Please design the left cheek that fills the corner between side plate, front deck and nose bar on a tracked robot.

Datum: centre of the side plate's 75 mm nose arc; x aft, z up. The plate's top edge is at z = 75. The deck's top is at z = -35 from x = -15 aft. Ahead of that you sit on the chin block at z = -47. The nose bar's end stands 35 mm inboard of the plate. Its two M6 screws pass through you at (-48, -19) and (-30, -35). Two more M6 screws from outside hold you at (-20, 30) and (260, 65), reaching 12 mm in.

Four M8 screws with heads on the plate's inner face, at x = 131 and 175, z = -10 and 42, must stay reachable from inboard. A turning disc, its top at z = -11, leaves 55 mm beside the plate. Hands and straps go over the top and front, outdoors. We need 30 a year.

The nose bar sets the thickness: 35 mm fills the space between plate and bar, and leaves 20 mm to the turning disc. The outline follows the side plate's arc and top edge, so the two read as one rim, and the underside steps down ahead of the deck to rest on the chin.

I mill it from 6061-T6 block; 30 a year pays for no casting pattern. A 250 × 76 mm window goes right through, with 20 mm corners. It uncovers all four M8 heads for a straight key and takes out weight. The disc's top lies only 1 mm below the axes of the lower two, so there a long key needs a ball end and about 3° of upward tilt to pass over the disc. That serves to run the screws in; the short arm of a 6 mm L key tightens them, as it sits square and ends about 42 mm from the plate, short of the disc. It leaves 23 mm above and 11 mm below, and the rear M6 thread sits in the upper band. The bar's screws get plain 6.6 mm holes, so they clamp plate, cheek and bar together. The inboard edge along top and front is rounded to 12 mm for hands and straps.

CAD program (build123d, mm):

```python
"""Nose cheek left. X aft as on the robot, -Y up, Z inward from the side plate's inner face.

The brief's datum, the centre of the nose arc, lies at (-680, -375, 0).
"""

import math
from build123d import *

FLOOR_Z = 168
DECK_Z = 340
RAIL_Z = 450
PAN_BEND = 6
DECK_T = 12
NOSE_X, NOSE_Z, NOSE_R = -680, 375, 75
CHIN_X = NOSE_X + NOSE_Z - NOSE_R * math.sqrt(2)  # where the chin's slope of 45 degrees would meet the ground
KNEE_Z = 228
KEEL_X = -515
HEEL_X = 660
TAIL_X = 730
BAR_X = -695
UNDER_DECK = DECK_Z - DECK_T
CHEEK_T, CHEEK_END, CHEEK_ROUND = 35, -330, 12
BAR_SCREWS = [(-728, 356), (-710, 340)]
CHEEK_SCREWS = [(-700, 405), (-420, 440)]
IDLER = (-677, 391)
PITCH = {3: 0.5, 4: 0.7, 5: 0.8, 6: 1, 8: 1.25, 10: 1.5, 12: 1.75}
TAP_DRILL = {3: 2.5, 4: 3.3, 5: 4.2, 6: 5, 8: 6.8, 10: 8.5, 12: 10.2}
CLEAR = {3: 3.4, 4: 4.5, 5: 5.5, 6: 6.6, 8: 9, 10: 11, 12: 13.5}
POINT = math.tan(math.radians(20))
UP = (0, 0, 1)
DOWN = (0, 0, -1)
AFT = (1, 0, 0)
RIGHT = (0, 1, 0)
CUT = Mode.SUBTRACT


def polar(r, angle, about=(0, 0)):
    return about[0] + r * math.cos(math.radians(angle)), about[1] + r * math.sin(math.radians(angle))


def at(x, y, z, way=UP, across=None):
    """A place whose Z points out of the face."""
    way = Vector(way).normalized()
    return Plane(origin=(x, y, z), x_dir=across or (RIGHT if abs(way.X) > 0.99 else Vector(AFT) - way * way.X), z_dir=way).location


def outline(points, plane=Plane.XY):
    """A sketch through (x, y) or (x, y, corner radius)."""
    with BuildSketch(plane) as s:
        Polygon(*[p[:2] for p in points], align=None)
        for x, y, r in (p for p in points if len(p) > 2):
            fillet(s.vertices().sort_by_distance((x, y, 0))[0], r)
    return s.sketch


def wrap(circles):
    """For each circle (x, y, r), taken anticlockwise: the angles at which a taut band meets and leaves it."""
    leave = [math.degrees(math.atan2(b[1] - a[1], b[0] - a[0]) - math.acos((a[2] - b[2]) / math.dist(a[:2], b[:2]))) for a, b in zip(circles, circles[1:] + circles[:1])]
    return [(leave[i - 1], leave[i - 1] + (leave[i] - leave[i - 1]) % 360) for i in range(len(circles))]


def band(circles, plane=Plane.XY):
    """The sketch inside a taut band round circles."""
    turns = wrap(circles)
    with BuildSketch(plane) as s:
        with BuildLine():
            for c, (meet, leave), d in zip(circles, turns, circles[1:] + circles[:1]):
                if c[2]:
                    ThreePointArc(*[polar(c[2], a, c) for a in (meet, (meet + leave) / 2, leave)])
                Line(polar(c[2], leave, c), polar(d[2], leave, d))
        make_face()
    return s.sketch


def rounded(length, width, r, place=Location()):
    with BuildSketch(Plane(place)) as s:
        RectangleRounded(length, width, r)
    return s.sketch


def spun(points, places=(Location(),), mode=Mode.ADD):
    """Revolves a profile of (r, z) about the Z of each place."""
    solid = Solid.revolve(Face(Wire.make_polygon([(r, 0, z) for r, z in points])), 360, Axis.Z)
    add([place * solid for place in places], mode=mode)


def rod(d, z0, z1, places=(Location(),), mode=Mode.ADD):
    spun([(0, z0), (d / 2, z0), (d / 2, z1), (0, z1)], places, mode)


def holes(places, d, depth):
    rod(d, -depth, 0, places, CUT)


def tapped(places, m, reach):
    """A blind thread for a screw that reaches so far in."""
    thread, core, r = reach + 2 * PITCH[m], reach + 4 * PITCH[m], TAP_DRILL[m] / 2
    spun([(0, 0), (m / 2, 0), (m / 2, -thread), (r, -thread), (r, -core), (0, -core - POINT * r)], places, CUT)


TAIL_Z = FLOOR_Z + TAIL_X - HEEL_X
KNEE, KEEL = Vector(CHIN_X - KNEE_Z, 0, KNEE_Z), Vector(KEEL_X, 0, FLOOR_Z)
CHIN, THROAT, HEEL = Vector(-1, 0, -1).normalized(), Vector(RIGHT).cross(KEEL - KNEE).normalized(), Vector(1, 0, -1).normalized()


def side_outline(inset=0.0):
    """The side plate's convex outline, without the step up to the rear box."""
    r = max(PAN_BEND, inset + 1)
    bends = [KNEE, KEEL, Vector(HEEL_X, 0, FLOOR_Z), Vector(TAIL_X, 0, TAIL_Z), Vector(TAIL_X, 0, RAIL_Z)]
    outward = [CHIN, THROAT, Vector(DOWN), HEEL, Vector(AFT), Vector(UP)]
    centres = [bend - (m + n) * r / (1 + m.dot(n)) for bend, m, n in zip(bends, outward, outward[1:])]
    return band([(NOSE_X, NOSE_Z, NOSE_R - inset), *[(c.X, c.Z, r - inset) for c in centres]])


side = -1

with BuildPart() as p:
    extrude(side_outline(), amount=CHEEK_T, dir=UP)
    extrude(outline([(-800, 100), (-800, UNDER_DECK), (BAR_X, UNDER_DECK), (BAR_X, DECK_Z, 6.5), (CHEEK_END, DECK_Z), (CHEEK_END, 500), (800, 500), (800, 100)]), amount=CHEEK_T, dir=UP, mode=CUT)
    rim = [e for e in p.edges().group_by(Axis.Z)[-1] if e.center().Y > RAIL_Z - 1 or e.center().X < BAR_X - 1 and e.center().Y > UNDER_DECK + 1]
    fillet(rim, CHEEK_ROUND)
    extrude(rounded(250, 76, 20, Pos(-520, IDLER[1] - 2)), amount=CHEEK_T, mode=CUT)
    holes([at(x, z, CHEEK_T) for x, z in BAR_SCREWS], CLEAR[6], CHEEK_T)
    tapped([at(x, z, 0, DOWN) for x, z in CHEEK_SCREWS], 6, 12)
    if side < 0:
        mirror(about=Plane.XZ, mode=Mode.REPLACE)

result = p.part
```
